- The last wheel but one in a small servo's gear train; it turns the pinion that drives the output.
- Datum: the shoulder of that pinion, on which the wheel sits; z up.
- Its pinion: module 0.4, 11 teeth, turned down to 4.7 mm from z 0 to its end at z 1.8. That end runs against a fixed bush flange, 3.8 mm across, whose face is at z 1.9.
- Driving pinion: module 0.3, 9 teeth, 20 degrees, shift +0.6, centres 7.8 mm, teeth from z -0.75 to 2.5.
- Output shaft: 9.0 mm from the axis, 4.6 mm across, with a wider collar from z 2.5. Another wheel turns at z -0.2.
- Side walls: 6.7 mm from the axis.
- Stall: 113 N at the teeth; 420 rpm; grease.
- 5,000 a year.

Two demands collide here: the teeth want width for 113 N, but a bush flange comes down to z 1.9 in the middle. So the rim is 2.3 mm wide, while a 9 mm recess brings the hub down to 1.75 mm. The pinion's end then stands 0.05 mm proud, and only it touches the flange.

At centres of 7.8 mm and module 0.3 the wheel gets 43 teeth, shifted -0.6. Its tips are 13.14 mm across, which leaves 0.13 mm to the output shaft and to each side wall.

The hub is broached to the pinion's stub teeth. Their tips centre it with 0.01 mm of grip, and their flanks take 113 N × 6.45 mm = 0.73 N m. The countersink is underneath, on the shoulder's side.

The flanks are heavily loaded against so small a pinion, so the wheel is 16MnCr5: turned on both sides, broached, hobbed and case-hardened.

The part in build123d (millimetres):

```python
"""Third wheel."""

from collections import namedtuple
from math import acos, atan2, cos, hypot, pi, radians, sin, sqrt, tan
from build123d import *

SINK_ANGLE = 120  # the lead-in of gear and bush bores is shallow, so that it costs little bearing length
Gear = namedtuple("Gear", "module count shift tip_d thinning")  # thinning: its share of the backlash
PRESSURE_ANGLE = 20
THIRD_WHEEL = Gear(0.3, 43, -0.6, 13.14, 0.01)
THIRD_PINION = Gear(0.4, 11, 0.55, 5.6, 0.01)
THIRD_SEAT_D = 4.7
SEAT_GRIP, SEAT_RELIEF = 0.01, 0.03  # on the stub teeth's tips; clear of their root
THIRD_FACE = 2.3
THIRD_HUB_L = 1.75
THIRD_RECESS_D = 9
UP = (Align.CENTER, Align.CENTER, Align.MIN)
DOWN = (Align.CENTER, Align.CENTER, Align.MAX)


def polar(radius, angle):
    return radius * cos(angle), radius * sin(angle)


def root_d(gear):
    return gear.module * (gear.count - 2.5 + 2 * gear.shift)


def teeth(gear, outside=None, inside=None):
    """The outline of an involute spur gear, with a tooth on +x; inside the base circle the flanks are radial."""
    angle, step = radians(PRESSURE_ANGLE), 2 * pi / gear.count
    tip, root, base = (outside or gear.tip_d) / 2, (inside or root_d(gear)) / 2, gear.module * gear.count / 2 * cos(angle)
    foot = (pi / 2 + 2 * gear.shift * tan(angle) - gear.thinning / gear.module) / gear.count + tan(angle) - angle
    rolls = [tan(acos(base / tip)) * sqrt(k / 4) for k in range(5)]
    flank = [(base * hypot(1, roll), foot - roll + atan2(roll, 1)) for roll in rolls]
    land = flank[-1][1]
    edges = []
    for k in range(gear.count):
        at = lambda radius, turn: Vector(polar(radius, k * step + turn))
        for side in (-1, 1):
            edges += [Edge.make_line(at(root, side * foot), at(base, side * foot)), Edge.make_spline([at(r, side * a) for r, a in flank])]
        edges += [Edge.make_three_point_arc(at(tip, -land), at(tip, 0), at(tip, land)),
                  Edge.make_three_point_arc(at(root, foot), at(root, step / 2), at(root, step - foot))]
    with BuildSketch() as outline:
        add(Face(Wire(edges)))
    return outline.sketch


def toothed_seat(pinion, seat_d):
    """A wheel's broached hole: centred on the tips of its pinion's stub teeth, and driven by their flanks."""
    return teeth(pinion, seat_d - SEAT_GRIP, root_d(pinion) + 2 * SEAT_RELIEF)


def sink_depth(d):
    return d / 2 / tan(radians(SINK_ANGLE / 2))


def sink(d):
    """A shallow countersink, d across at z = 0, as a body to cut with; it reaches down."""
    with BuildPart() as body:
        Cone(0, d / 2, sink_depth(d), align=DOWN)
    return body.part


with BuildPart() as wheel:
    extrude(teeth(THIRD_WHEEL), amount=THIRD_FACE)
    with Locations((0, 0, THIRD_HUB_L)):
        Cylinder(THIRD_RECESS_D / 2, THIRD_FACE, align=UP, mode=Mode.SUBTRACT)
    extrude(toothed_seat(THIRD_PINION, THIRD_SEAT_D), amount=THIRD_FACE, mode=Mode.SUBTRACT)
    with Locations(Rotation(180, 0, 0)):
        add(sink(THIRD_SEAT_D), mode=Mode.SUBTRACT)

result = wheel.part
```
